This part screws a solvent-bottle cap onto a GL45 neck and presses a PTFE insert onto the rim. The insert must turn freely in it, yet stay with it when the cap is lifted.

Take the top of the insert's flange as datum. The flange is 41.5 mm across, its top edge chamfered 0.4 mm. Above it a 33.5 mm neck rises 2.7 mm to a snap bead 34.6 mm across, ramped on its upper side. The part goes on over the bead by hand. The rim seals 3.5 mm below datum and the bottle's shoulder is 27.5 mm below.

The thread is DIN 168-1, 45.3 x 4 mm, 1.36 mm deep a side. Seal and gas push up with 322 N together, and the hand turns with 1.5 N m. Stay within 60 mm across. It is autoclaved slack at 121 °C and sees solvent splashes. We need 20,000 a year.

At 20,000 a year a mould with an unscrewing core pays. Polypropylene stands the autoclave when slack, and the solvents.

The load is small: 322 N, 2.2 mm inside a 133 mm edge, bends the top at about 6 MPa. Moulding therefore sets the walls, 2.1 to 2.7 mm from thread to flute.

The top is 2.4 mm thick, which leaves 0.3 mm of end play in the 2.7 mm gap. The opening is 34 mm: 0.5 mm of play on the neck, and 0.6 mm less than the bead. A 0.5 mm chamfer underneath leads the bead in.

Above the thread the pocket is 42.4 mm across. It clears the flange, and is smaller than the thread's 42.58 mm crests, so the core's head can screw out past them. The foot ends 4.9 mm above the bottle's shoulder.

Outside, 36 hollow flutes give grip. They run out at the top, so the cavity pulls straight off.

The model, in FreeCAD:

```python
"""Collar: z = 0 at its foot, z up. With the cap tight, the top of the insert's flange (the brief's datum) is at z = 22.6."""

import FreeCAD as App
import Part
from FreeCAD import Vector
from math import cos, pi, radians, sin, sqrt, tan


def slope(angle):
    return tan(radians(angle))


GL45_D = 45.3
DRAFT = 1
COLLAR_H = 25
BAND_D, BAND_H, BAND_R = 54, 6, 0.6
GRIP_D, GRIP_TOP_D, GRIP_R = 52, 50.4, 0.5
FLUTES, FLUTE_R, RIDGE_R = 36, 3.8, 0.6
OPENING_D = 34
CEILING, CEILING_R = 22.6, 0.8  # the shoulder that presses the flange
SKIRT_BORE, SKIRT_H = 47.6, 3  # plain lead-in under the thread
OPENING_LEAD = 0.5  # guides the bead in
THREAD_FROM, THREAD_TO = SKIRT_H + (SKIRT_BORE - GL45_D) / 2, 20
POCKET_D, STEP_R = 42.4, 0.5  # above the thread and inside its crests, so that the core screws out


def half_section(corners):
    """The face within corners (x, z, fillet radius) on the XZ plane; the first corner is sharp."""
    points = [Vector(x, 0, z) for x, z, r in corners]
    edges, last = [], points[0]
    for i in range(1, len(points)):
        point, r = points[i], corners[i][2]
        if r:
            back = (points[i - 1] - point).normalize()
            ahead = (points[i + 1] - point).normalize()
            half = back.getAngle(ahead) / 2
            start = point + back * (r / tan(half))
            middle = point + (back + ahead).normalize() * (r / sin(half) - r)
            end = point + ahead * (r / tan(half))
            edges.append(Part.LineSegment(last, start).toShape())
            edges.append(Part.Arc(start, middle, end).toShape())
            last = end
        else:
            edges.append(Part.LineSegment(last, point).toShape())
            last = point
    edges.append(Part.LineSegment(last, points[0]).toShape())
    return Part.Face(Part.Wire(edges))


def fluted(d, z):
    """The grip's outline at height z, d across its ridges: hollow flutes that meet in rounded ridges."""
    half, ridge_at = pi / FLUTES, d / 2 - RIDGE_R
    flute_at = ridge_at * cos(half) + sqrt((FLUTE_R + RIDGE_R) ** 2 - (ridge_at * sin(half)) ** 2)

    def polar(r, angle):
        return Vector(r * cos(angle), r * sin(angle), z)

    def touch(ridge_angle, flute_angle):
        """The point where a ridge runs into a flute."""
        ridge, flute = polar(ridge_at, ridge_angle), polar(flute_at, flute_angle)
        return ridge + (flute - ridge) * (RIDGE_R / (FLUTE_R + RIDGE_R))

    edges = []
    for i in range(FLUTES):
        a = 2 * half * i
        start, end = touch(a - half, a), touch(a + half, a)
        following = touch(a + half, a + 2 * half)
        edges.append(Part.Arc(start, polar(flute_at - FLUTE_R, a), end).toShape())
        edges.append(Part.Arc(end, polar(d / 2, a + half), following).toShape())
    return Part.Wire(edges)


# Smooth band
collar = Part.makeCone(BAND_D / 2, BAND_D / 2 - BAND_H * slope(DRAFT), BAND_H)
collar = collar.makeFillet(BAND_R, [e for e in collar.Edges if e.CenterOfMass.z > BAND_H - 0.01])

# Fluted grip
grip = Part.makeLoft([fluted(GRIP_D, BAND_H), fluted(GRIP_TOP_D, COLLAR_H)], True, True)
collar = collar.fuse(grip)
collar = collar.makeFillet(GRIP_R, [e for e in collar.Edges if e.CenterOfMass.z > COLLAR_H - 0.01])

# Lead-in, thread, pocket for the flange, shoulder and opening
hollow = half_section([
    (0, 0, 0),
    (SKIRT_BORE / 2 + SKIRT_H * slope(DRAFT), 0, 0),
    (SKIRT_BORE / 2, SKIRT_H, CEILING_R),
    (GL45_D / 2, THREAD_FROM, 0),
    (GL45_D / 2, THREAD_TO, STEP_R),
    (POCKET_D / 2, THREAD_TO, 0),
    (POCKET_D / 2 - (CEILING - THREAD_TO) * slope(DRAFT), CEILING, CEILING_R),
    (OPENING_D / 2 + OPENING_LEAD, CEILING, 0),
    (OPENING_D / 2, CEILING + OPENING_LEAD, 0),
    (OPENING_D / 2, COLLAR_H, 0),
    (0, COLLAR_H, 0),
])
collar = collar.cut(hollow.revolve(Vector(0, 0, 0), Vector(0, 0, 1), 360))

result = collar
Part.show(result)
```
